An air cylinder opens and shuts the main valve of a high-vacuum pumping station. Its piston is described here, with heights from the piston's underside.

- Barrel: bore 80 mm, hard anodised. O-ring 74×3.55 mm.
- Rod: 16 mm shank, entering from below, with a 13×2 mm O-ring at 12 mm. A 24 mm collar bears on the underside and an M16 lock nut on the top.
- Stroke 170 mm at 85 mm/s. It ends on the top cap, whose face lies 202 mm above the underside of the shut piston.
- Split guide band, 8 mm wide, 1.45 mm thick, 79.9 mm outside when fitted.
- Magnet ring, rubber-bonded, so that it stretches over the piston, 72×79×5 mm, with its lower edge at 12 mm, for reed switches outside the barrel.
- Air at 0.4 to 0.7 MPa on either side, up to 0.7 × 5,027 = 3.5 kN.
- 50,000 openings; 120 pistons a year.

Stroke and top cap fix the length: 202 - 170 = 32 mm. Within it, the O-ring, magnet and guide band each get a groove, with at least 3 mm of metal beside each.

The piston is turned from 6061-T6, which isn't magnetic and so leaves the magnet's field free to reach the switches.

- The body is 79.4 mm across, 0.3 mm clear of the bore all round. The guide band stands 0.25 mm proud of it, so the band touches the barrel before the metal does.
- The O-ring's groove has a 74 mm floor. That leaves 3 mm for the 3.55 mm cord, a squeeze of 15%.
- The magnet's groove starts at 12 mm, as the switches require, and its ring stays below the guide band's surface.
- The bore is 16.1 mm, which squeezes the rod's O-ring from 2 to 1.55 mm. That ring measures 17 mm outside before it enters, so the bore opens to 17.3 mm at the underside.

The model, in build123d:

```python
"""Main piston."""

from collections import namedtuple
from build123d import *

Thread = namedtuple("Thread", "d pitch length")
Ring = namedtuple("Ring", "bore cord")
Tube = namedtuple("Tube", "outside bore length")
SLIP = 0.1
GROOVE_WIDTH = 1.35
CENTRE = [(0, 0)]
BARREL = Tube(87, 80, 220)
ROD_HEAD = Thread(16, 1.5, 27)
PISTON, PISTON_RING, PISTON_RING_Z = Tube(79.4, ROD_HEAD.d, 32), Ring(74, 3.55), 6
WEAR_BAND, WEAR_BAND_Z, MAGNET_BAND, MAGNET_BAND_Z = Tube(79.9, 77, 8), 21, Tube(79, 72, 5), 12


def turn(profile, mode=Mode.ADD, on=Plane.XY):
    """Revolves (radius, height) or (radius, height, corner radius) points about the plane's normal."""
    revolve(outline(profile, Plane(on.origin, on.x_dir, -on.y_dir)), Axis(on.origin, on.z_dir), mode=mode)


def outline(points, on=Plane.XY):
    with BuildSketch(on) as sketch:
        with BuildLine():
            Polyline(*[point[:2] for point in points], close=True)
        make_face()
        for x, y, radius in (point for point in points if len(point) == 3):
            fillet(sketch.vertices().sort_by_distance((x, y, 0))[0], radius)
    return sketch.sketch


def disc(d, z0, z1, at=CENTRE, on=Plane.XY, bore=0, mode=Mode.ADD):
    with BuildSketch(on.offset(z0)) as sketch:
        with Locations(*at):
            Circle(d / 2)
            if bore:
                Circle(bore / 2, mode=Mode.SUBTRACT)
    extrude(sketch.sketch, z1 - z0, dir=on.z_dir, mode=mode)


def drill(d, z0, z1, at=CENTRE, on=Plane.XY, bore=0):
    disc(d, z0, z1, at, on, bore, Mode.SUBTRACT)


def groove_width(ring):
    return round(GROOVE_WIDTH * ring.cord, 1)


def rim_groove(ring, z):
    drill(ring.bore + 2 * ring.cord, z - groove_width(ring) / 2, z + groove_width(ring) / 2, bore=ring.bore)


bore = (PISTON.bore + SLIP) / 2
with BuildPart() as piece:
    turn([(bore + 0.6, 0), (PISTON.outside / 2, 0), (PISTON.outside / 2, PISTON.length), (bore, PISTON.length), (bore, 1.5)])
    rim_groove(PISTON_RING, PISTON_RING_Z)
    for band, z in ((WEAR_BAND, WEAR_BAND_Z), (MAGNET_BAND, MAGNET_BAND_Z)):
        drill(BARREL.bore, z, z + band.length, bore=band.bore)

result = piece.part
```
